- Turns ropes inside a catapult's tail. Five guide the hand cords; one guides the arrest rope.
- Datum: the axis, a fixed 10 mm steel pin.
- The five sit side by side on one pin, 13.8 mm apart, and turn independently.
- The 4 mm cord's centre must run 15 mm from the axis. It pulls 165 N and turns by a quarter.
- The arrest rope is 9 mm thick and turns by half, at up to 12 m/s. It peaks at up to 2,300 N, for an instant at each shot.
- The arrest sheave stands in a slot 15.2 mm wide that ends 20 mm in front of the axis and 24 mm behind it, where the rope goes round.
- No lubrication; dust and rain get in.
- One pattern for all six places: 1,200 a year.

One wheel has to suit a 4 mm cord and a 9 mm rope. Its groove has a 5.5 mm radius and a floor 13 mm from the axis, which puts the thin cord's centre at 15 mm and the thick rope's at 17.5 mm.

The outside radius is 19 mm, 1 mm inside the slot's front end. The thick rope reaches 17.5 + 4.5 = 22 mm, 2 mm inside its rear end. At 13.6 mm wide, neighbours on the shared pin keep 0.2 mm between them.

Acetal runs dry on steel and does not rust, so a plain 10.2 mm bore replaces bearings. The arrest rope loads it with 2 × 2,300 = 4,600 N, or 4,600/(10 × 13.6) = 34 MPa. That is high for a plastic bearing, and acceptable only because it lasts an instant; wear must be tested.

The wheel is turned from bar. Even 1,200 a year of so simple a shape gives little reason to buy a mould. Its two outer edges are chamfered 0.4 mm; those of the groove and the bore are only deburred.

The part in OpenSCAD (millimetres):

```openscad
// Sheave.

$fn = 180;

LEAD_IN = 0.4;
PIN_HOLE = 10.2;
SHEAVE_R = 19;
SHEAVE_FLOOR = 13;
SHEAVE_GROOVE = 5.5;
SHEAVE_W = 13.6;

module blank_profile() {
    polygon([
        [PIN_HOLE / 2, -SHEAVE_W / 2],
        [SHEAVE_R - LEAD_IN, -SHEAVE_W / 2],
        [SHEAVE_R, -SHEAVE_W / 2 + LEAD_IN],
        [SHEAVE_R, SHEAVE_W / 2 - LEAD_IN],
        [SHEAVE_R - LEAD_IN, SHEAVE_W / 2],
        [PIN_HOLE / 2, SHEAVE_W / 2]
    ]);
}

module groove_profile() {
    translate([SHEAVE_FLOOR + SHEAVE_GROOVE, 0]) {
        circle(SHEAVE_GROOVE);
        translate([0, -SHEAVE_GROOVE])
            square([SHEAVE_R, 2 * SHEAVE_GROOVE]);
    }
}

rotate_extrude()
    difference() {
        blank_profile();
        groove_profile();
    }
```
